We need the shear member of a glider's wing spar, six a year. It stands between an upper and a lower carbon strip, 24 mm wide inboard and 20 mm outboard, and ties them together. Measured from the wing root, the strips leave about 81 mm of height at 0 and 64 mm at 1,485 mm. There the wing bends up by 3.5° and both strips end; thinner ones, 2 mm instead of 4 mm, carry on beyond it. These leave about 68 mm at the bend, and 55 mm at 940 mm further out. Two aluminium plates, 2 mm thick and 300 mm long, are glued to the web's two faces across the bend, and carry the bending past the break in the strips.

Nine ribs cross it. Their middles lie at 4.5 mm (9 mm thick), 220 and 440 mm (6 mm), and 670, 940 and 1,210 mm (4 mm). Beyond the bend they lie at 230, 450 and 720 mm from it (4 mm). The wing is assembled upward from its lower skin, so ribs arrive from above.

Worst shear is 2 kN within the first 440 mm and 1.1 kN beyond.

The web must carry shear, bond to two strips and let nine ribs through. Birch plywood does this at low weight, glues well and is laser-cut without a tool. One piece runs past the bend, about 2.4 m long, so the web has no joint where the wing kinks. The strips do, and there the web passes their load into the two plates.

Thickness is 9 mm. At 2 kN over about 77 mm of height, the bond to each strip carries 26 N/mm, or 2.9 MPa across the edge. At the bend it carries more, for there each strip must shed its whole load within the 150 mm that a plate reaches to either side. With the lift spread evenly over the wing's area, 1.1 kN at 440 mm leaves about 0.36 kN m where the plates begin. Over 70 mm between the strips' middles that is 5.1 kN in each, so 34 N/mm or 3.8 MPa on average, and more at the ends. The bend therefore belongs in the proof test.

Each rib gets a slot from mid-height up through the top edge, 0.2 mm wider than the rib. The ribs drop in from above, and the lower half of the web stays whole. Under the 2 kN, least remains at the 440 mm rib, about 38 × 9 mm. The peak shear there is 1.5 × 2,000 / 342 = 8.8 MPa, and at the 220 mm rib it is 8.6 MPa. Both are close to what birch plywood bears, so the glued ribs must help and both places belong in the proof test. The edges stand 0.2 mm off the strips for adhesive, measured at the middle of the web's thickness. The lower strip leans about 2.5° with the skin, so under the square edge its gap runs from almost nothing at the rear face to 0.4 mm at the front. That starves the bond at the rear, so the lower edge must be planed to the strip's lean before gluing: 0.4 mm off at the rear face, nothing at the front. The gap is then 0.4 mm throughout, which a gap-filling adhesive takes up.

The model, in OpenSCAD:

```openscad
// Spar web.

$fn = 96;

EDGE = 1.0;  // half the thickness of a trailing edge
THICK = 0.14;
CAMBER = 0.035;
WALL = 1.5;

// Panel: end, lead_in, lead_out, chord_in, chord_out, thickness of the carbon strip
INNER = [1485, 180, 130, 662, 537, 4];
OUTER = [1140, 130, 96, 537, 420, 2];
KINK = 3.5;

PLAY = 0.2;  // in slots, mortises and holes that are glued
SPAR_X = -45;
WEB = 9;
WEB_END = 940;
RIB = 4;
ROOT_RIB = 9;
JOINER_RIB = 6;
JOINER_RIBS = [220, 440];
INNER_RIBS = [670, 940, 1210];
OUTER_RIBS = [230, 450, 720];

// Leading edge and chord at y.
function plan(panel, y) =
    let (f = y / panel[0])
    [panel[1] + (panel[2] - panel[1]) * f, panel[3] + (panel[4] - panel[3]) * f];

// Height over chord of a four-digit section; s squared is the share of the chord, and s is negative below.
function aerofoil(s) =
    let (
        u = s * s,
        half = 5 * THICK * (0.2969 * abs(s) - 0.126 * u - 0.3516 * pow(u, 2) + 0.2843 * pow(u, 3) - 0.1036 * pow(u, 4))
    )
    sign(s) * half + CAMBER * u * (1 - u) * (5.5 - 3 * u);

// Point [x, z] of the surface in the section at y.
function curve(panel, y, s) =
    let (p = plan(panel, y), lead = p[0], chord = p[1])
    [lead - chord * s * s, chord * aerofoil(s) + EDGE * s * abs(s)];

// A point that lies depth under the surface.
function inset(panel, y, s, depth) =
    let (
        along = curve(panel, y, s + 1e-4) - curve(panel, y, s - 1e-4),
        normal = [along[1], -along[0]] / norm(along),  // outward, within the section
        slope = (curve(panel, y + 0.01, s) - curve(panel, y - 0.01, s)) * normal / 0.02
    )
    curve(panel, y, s) - depth * norm([1, slope]) * normal;

// The s between low (ahead of x) and high (behind x) where the inset surface passes x.
function solve(panel, x, y, depth, low, high, steps = 40) =
    let (middle = (low + high) / 2)
    steps == 1 ? middle
    : inset(panel, y, middle, depth)[0] < x
        ? solve(panel, x, y, depth, low, middle, steps - 1)
        : solve(panel, x, y, depth, middle, high, steps - 1);

function skin_z(panel, x, y, side, depth) =
    inset(panel, y, solve(panel, x, y, depth, 0.02 * side, side), depth)[1];

function web_edge(panel, side, y) =
    skin_z(panel, SPAR_X, y, side, WALL + PLAY + panel[5] + PLAY);

function web_middle(panel, y) = (web_edge(panel, 1, y) + web_edge(panel, -1, y)) / 2;

function on_web(panel, y, z) =
    panel == OUTER
        ? [INNER[0] + y * cos(KINK) - z * sin(KINK), y * sin(KINK) + z * cos(KINK)]
        : [y, z];

// The web between the caps, from start in the inner panel to end in the outer.
module web_face(start, end) {
    stations = [[INNER, start], [INNER, INNER[0] + 1], [OUTER, 10], [OUTER, end]];
    polygon([
        for (p = stations) on_web(p[0], p[1], web_edge(p[0], -1, p[1])),
        for (i = [3:-1:0])
            let (p = stations[i]) on_web(p[0], p[1], web_edge(p[0], 1, p[1]))
    ]);
}

module rib_slot(panel, y, thickness) {
    translate(on_web(panel, y, web_middle(panel, y)))
        rotate(panel == OUTER ? KINK : 0)
            translate([-(thickness + PLAY) / 2, 0])
                square([thickness + PLAY, 60]);
}

// Slots of the ribs that are slotted over the web.
module wing_ribs() {
    rib_slot(INNER, ROOT_RIB / 2, ROOT_RIB);
    for (y = JOINER_RIBS) rib_slot(INNER, y, JOINER_RIB);
    for (y = INNER_RIBS) rib_slot(INNER, y, RIB);
    for (y = OUTER_RIBS) rib_slot(OUTER, y, RIB);
}

rotate([90, 0, 0])
    linear_extrude(height = WEB, center = true)
        difference() {
            web_face(0, WEB_END);
            wing_ribs();
        }
```
